The twelve coils of a servo motor end in 24 wires of 0.55 mm, which must be joined in star and to three supply leads. All wires point rearward, 2 mm to either side of each tooth's centreline and 21.3 mm out along it; the teeth stand every 30 degrees from zero. The joining piece rests on insulating caps, whose 1.4 mm posts stand 25.75 mm from the axis on the same centrelines and reach 1.6 mm above the rest. Round it is a frame of 54 mm bore, through whose wall the 1 mm supply leads come in, level with the joining piece and between 100 and 113 degrees, counted anticlockwise as seen from the rear; inside, the epoxy that buries everything ends at a bore of 34.2 mm. It works at up to 155 C with 2.8 A steadily and 10.8 A at peak, in 20,000 motors a year.

Joining 24 wires by hand with sleeves would be slow and bulky, so a printed circuit in FR4 does it: each wire goes straight into its own hole and is soldered. Ordinary FR4 softens at 130 to 140 C, below the 155 C here, so the laminate must be a high-Tg grade, with a glass transition of at least 170 C.

Bare laminate would join nothing, so the star's tracks lie on its two faces, 2 mm wide in 0.07 mm copper. That is 0.14 mm2, which the steady 2.8 A warms by some 2 C. The 10.8 A would warm it by some 30 C if it lasted, to 185 C in a motor at 155 C and so past the laminate's 170 C; it may only come in brief peaks.

Each phase has four coils in series: two neighbours and the two opposite them. To suit the rotor's ten poles, one coil of each neighbouring two is fed from its finish. That takes thirteen tracks: three from the supply holes, nine between coils and one for the star point. Each face has one lane inside the coil holes and one outside, so no two tracks cross. The narrowest gap, 0.55 mm between the outer lane and the coil holes' pads, is filled by the epoxy. The holes are plated through, so solder put on from the rear also reaches the front tracks.

The board is a ring 1.2 mm thick over its copper. Its outside is 51.5 mm, which leaves 1.25 mm to the frame, enough for a 1 mm lead to pass. Its bore is 35.4, so 0.6 mm of epoxy covers the inner edge toward the rotor.

The rim runs through the posts' centres. Twelve half-round notches of 1.6 mm therefore locate the board with 0.1 mm of play all round, and take less of the ring than full holes would.

Coil holes are 0.8 mm for the 0.55 mm wire, so 24 ends can be threaded at once. The three supply holes lie nearer the bore, at radius 19.8, and at 75, 105 and 135 degrees. That is midway between teeth, clear of the coil ends.

The part in CadQuery (millimetres):

```python
"""Connection board."""

import math
import cadquery as cq

TEETH = 12
POST_Y = 25.75
POST_D = 1.4
LEAD_X = 2
LEAD_Y = 21.3
STAR_D, STAR_BORE, STAR_T, STAR_NOTCH_D, STAR_HOLE_D = 2 * POST_Y, 35.4, 1.2, POST_D + 0.2, 0.8
PHASE_R, PHASE_ANGLES, PHASE_HOLE_D = 19.8, (75, 105, 135), 1.1
TRACK_W, COPPER_T, PAD_RING = 2, 0.07, 0.3
LANE_IN, LANE_OUT = 19, 23.65  # middles of the tracks' lanes, inside and outside the coil holes
LEAD_R, FINISH = math.hypot(LEAD_X, LEAD_Y), math.degrees(math.atan2(LEAD_X, LEAD_Y))
START = -FINISH  # a coil's start and finish, in degrees from its tooth's centreline

# Each track: its lane, then the angles of the holes that it joins
FRONT_TRACKS = [
    (LANE_IN, 30 + FINISH, 60 + FINISH),
    (LANE_IN, 180 + START, 330 + FINISH),
    (LANE_OUT, 90 + FINISH, 120 + FINISH),
    (LANE_OUT, 300 + FINISH, 450 + START),
]
REAR_TRACKS = [
    (LANE_IN, 30 + START, PHASE_ANGLES[0]),  # the three supplies
    (LANE_IN, PHASE_ANGLES[1], 120 + START),
    (LANE_IN, PHASE_ANGLES[2], 150 + START),
    (LANE_IN, 150 + FINISH, 180 + FINISH),
    (LANE_IN, 210 + START, 240 + START),
    (LANE_IN, 270 + START, 300 + START),
    (LANE_IN, 330 + START, 360 + START),
    (LANE_OUT, 60 + START, 210 + FINISH),
    (LANE_OUT, 240 + FINISH, 270 + FINISH, 360 + FINISH),  # the star point
]


def polar(r, degrees):
    return r * math.cos(math.radians(degrees)), r * math.sin(math.radians(degrees))


TOOTH_ANGLES = [k * 360 / TEETH for k in range(TEETH)]


def coil_ends(angle):
    """Where the start and the finish of the coil at that angle pass the connection board."""
    return [polar(LEAD_R, angle + end) for end in (START, FINISH)]


COIL_HOLES = [p for angle in TOOTH_ANGLES for p in coil_ends(angle)]
PHASE_HOLES = [polar(PHASE_R, angle) for angle in PHASE_ANGLES]


def copper(tracks, z):
    """The pads and tracks of one face; a track follows its lane, with a leg at each hole that it joins."""
    layer = (
        cq.Workplane("XY", origin=(0, 0, z))
        .pushPoints(COIL_HOLES)
        .circle(STAR_HOLE_D / 2 + PAD_RING)
        .pushPoints(PHASE_HOLES)
        .circle(PHASE_HOLE_D / 2 + PAD_RING)
        .extrude(COPPER_T)
    )
    for lane, *ends in tracks:
        legs = [(lane, LEAD_R, angle - 3, angle + 3) for angle in ends]
        for r0, r1, a0, a1 in [(lane - TRACK_W / 2, lane + TRACK_W / 2, ends[0] - 4, ends[-1] + 4), *legs]:
            middle = (a0 + a1) / 2
            layer = layer.union(
                cq.Workplane("XY", origin=(0, 0, z))
                .moveTo(*polar(r0, a0))
                .threePointArc(polar(r0, middle), polar(r0, a1))
                .lineTo(*polar(r1, a1))
                .threePointArc(polar(r1, middle), polar(r1, a0))
                .close()
                .extrude(COPPER_T)
            )
    return layer


# notches and holes, through laminate and copper
holes = (
    cq.Workplane("XY")
    .polarArray(POST_Y, 0, 360, TEETH)
    .circle(STAR_NOTCH_D / 2)
    .pushPoints(COIL_HOLES)
    .circle(STAR_HOLE_D / 2)
    .pushPoints(PHASE_HOLES)
    .circle(PHASE_HOLE_D / 2)
    .extrude(STAR_T)
)

board = (
    cq.Workplane("XY", origin=(0, 0, COPPER_T))
    .circle(STAR_D / 2)
    .circle(STAR_BORE / 2)
    .extrude(STAR_T - 2 * COPPER_T)
    .union(copper(FRONT_TRACKS, 0))
    .union(copper(REAR_TRACKS, STAR_T - COPPER_T))
    .cut(holes)
)

result = board
```
